- Stiffens the 3 mm aluminium deck of a cleaning robot where one foot of its hose mast's bridge is bolted down.
- Datum: mast axis, on the deck's underside; x along the robot, y to the side.
- Two M6 bolts come down through the deck at x ±24, y 156. Their lock nuts need room for a socket.
- Two frame tubes, 30 mm square and welded under the deck, run across it. Their facing sides lie at x ±85.
- The deck's edge is at y 168. Nothing may show beyond it or hang below the tubes.
- Worst load: a snagged hose tips the foot fore and aft with 120 N m, taken as a couple between the two bolts.
- Wet, outdoors. Deck and tubes are aluminium and are welded as one frame.
- Yearly number: 200.

The couple of 120 N m over a 170 mm span gives 706 N at each tube, and 706 × 61 mm = 43 N m at a bolt. A 60 mm strip of the 3 mm deck would see 478 MPa from that, so it can't carry the foot alone.

I use a 30 × 30 × 4 angle of 6063, which welds to the deck and tubes. At the bolt hole it sees about 51 MPa, which is bearable even beside a weld, where this alloy keeps only some 65.

It is sawn to 170 mm, so it fits between the tubes and is welded to both, and its 30 mm depth ends level with them. The standing leg is on the inboard side. That leaves the nuts, 18 mm from the corner, open from below and outside. The two 7 mm holes give the bolts some room after welding.

The model, in CadQuery:

```python
"""Deck rail. Its origin lies on the angle's upper inner corner."""

import cadquery as cq

CROSS_X = (-290, -100, 100, 290)
CROSS_W = 30
RAIL_W, RAIL_T, RAIL_Y, RAIL_L = 30, 4, 138, 2 * CROSS_X[2] - CROSS_W  # angles under the mast's feet
BRIDGE_BOLTS = [(x, y) for x in (-24, 24) for y in (-156, 156)]

RAIL_SCREWS = [(x, y - RAIL_Y) for x, y in BRIDGE_BOLTS if y > 0]

rail = (
    cq.Workplane("YZ")
    .polyline([
        (0, 0),
        (0, -RAIL_W),
        (RAIL_T, -RAIL_W),
        (RAIL_T, -RAIL_T),
        (RAIL_W, -RAIL_T),
        (RAIL_W, 0),
    ])
    .close()
    .extrude(RAIL_L / 2, both=True)
)
screws = cq.Workplane("XY").pushPoints(RAIL_SCREWS).circle(7 / 2).extrude(-RAIL_T)

result = rail.cut(screws)
```
